Current from a coin cell's plus can, 20 mm across, has to reach a circuit board below it. The cell slides in parallel to the board and stops with its leading edge at a fixed point; there the can's wall spans 3.9 to 6.8 mm above the board, under a ceiling at 6.8 mm, and a display glass begins 1.1 mm further on, behind a rib with a slot 3.8 mm wide. The drawer that holds the cell can back off by 0.25 mm, and contact must then still be about 1 N; the part can be fixed only to the board's front, and 200,000 a year are needed.

Only the leading edge of the can is within reach, so the contact stands up and presses sideways. Its 6 mm foot lies flat under the cell for reflow solder. The strip then climbs at 45° and turns up into a short leg that leans 15° back toward the cell. The tip bends away again, which leaves a smooth crest about 5 mm above the board, on the can's wall.

Stainless 301 strip, 0.12 × 3 mm, passes the 3.8 mm slot and takes up about 0.8 mm in front of the glass. It is bent in a progressive die and nickel-plated for soldering.

Free, the first bend stands 12° further, or about 1.07 mm at the crest. With the drawer backed off, 0.8 mm is left, and at about 1.3 N/mm that gives 1 N.

The part in OpenSCAD (millimetres):

```openscad
// Plus contact.

$fn = 96;

CONTACT_T = 0.12;
CONTACT_W = 3;
CONTACT_R = 0.5;
CONTACT_TIP = 0.6;
PLUS_FOOT = 6;
PLUS_RAMP = 2.7;
PLUS_LEG = 2.3;
PLUS_FLATS = [PLUS_FOOT, PLUS_RAMP, PLUS_LEG, CONTACT_TIP];
PLUS_BENDS = [45, 60, -35];

// Centre line as [x, z, heading]: the points of each bend from flat i on, and the far end
function centre_line(t, r, flats, bends, x, z, heading = 0, i = 0) =
    let (
        x1 = x + flats[i] * cos(heading),
        z1 = z + flats[i] * sin(heading)
    )
    i == len(bends) ? [[x1, z1, heading]] :
    let (
        angle = bends[i],
        radius = sign(angle) * (r + t / 2),
        cx = x1 - radius * sin(heading),
        cz = z1 + radius * cos(heading),
        steps = ceil(abs(angle) * $fn / 360),
        arc = [
            for (k = [0 : steps])
                let (a = heading + angle * k / steps)
                [cx + radius * sin(a), cz - radius * cos(a), a]
        ],
        end = arc[steps]
    )
    concat(arc, centre_line(t, r, flats, bends, end[0], end[1], end[2], i + 1));

// A strip that starts along +x on z = 0, with flats between bends of inner radius r; a positive bend folds up.
module bent_strip(t, width, r, flats, bends) {
    path = concat([[0, t / 2, 0]], centre_line(t, r, flats, bends, 0, t / 2));

    lower = [for (p = path) [p[0] + t / 2 * sin(p[2]), p[1] - t / 2 * cos(p[2])]];
    upper = [for (p = path) [p[0] - t / 2 * sin(p[2]), p[1] + t / 2 * cos(p[2])]];

    // Out along the lower side, back along the upper one
    rotate([90, 0, 0])
        linear_extrude(height = width, center = true)
            polygon(concat(lower, [for (i = [len(upper) - 1 : -1 : 0]) upper[i]]));
}

bent_strip(CONTACT_T, CONTACT_W, CONTACT_R, PLUS_FLATS, PLUS_BENDS);
```
